- Closes the fixed end of a vacuum switch and joins its copper stem to the ceramic body.
- Datum: the cup's outer end face. The ceramic's end face lies 25.3 mm inward. It is flat from 51.6 to 59 mm diameter and carries a filler ring 58.2 × 52.4 × 0.3 mm.
- The stem passes out through the end on a 22.9 mm seat. Its 27 mm shoulder bears from inside, 1.1 mm from the datum, on a 0.1 mm filler washer of 23 mm bore.
- A getter ring, 48 × 34 mm, is spot welded flat inside the end.
- Loads: air pressure outside, vacuum inside; the weight of a 0.87 kg switch hanging from the stem; 8 N m on the stem.
- Brazed with silver-copper at 820 °C. The ceramic expands about 8 µm/m·K.
- 20,000 a year.

The joint to the ceramic decides this part. A steel cup shrinks about 0.2 mm more in radius than alumina as it cools, so the wall must be thin enough to give. I use 1 mm 304L sheet, deep drawn in two steps, trimmed, and brazed on its bare edge without a flange.

At 56 mm outside, the rim stands well within the filler ring, with 0.8 mm of ring inside it and 1.1 mm outside. The depth of 25 mm follows from the ceramic's position.

The bottom corner is 3 mm outside and 2 mm inside, which the sheet can follow in drawing. It leaves a flat 50 mm across, enough for the getter. The 23 mm hole is pierced after drawing and gives the stem's seat 0.1 mm for filler. The seams are nickel plated, since silver-copper does not wet bare stainless.

CAD program (CadQuery, mm):

```python
"""Fixed cup."""

import cadquery as cq

CUP_D, CUP_L, CUP_R = 56, 25, 3
CUP_T = 1
FIXED_SEAT = 23

result = (
    cq.Workplane("XY")
    .circle(CUP_D / 2)
    .extrude(CUP_L)
    .faces("<Z")
    .edges()
    .fillet(CUP_R)
    .faces(">Z")
    .shell(-CUP_T)
    .faces("<Z")
    .workplane(origin=(0, 0, 0))
    .hole(FIXED_SEAT)
)
```
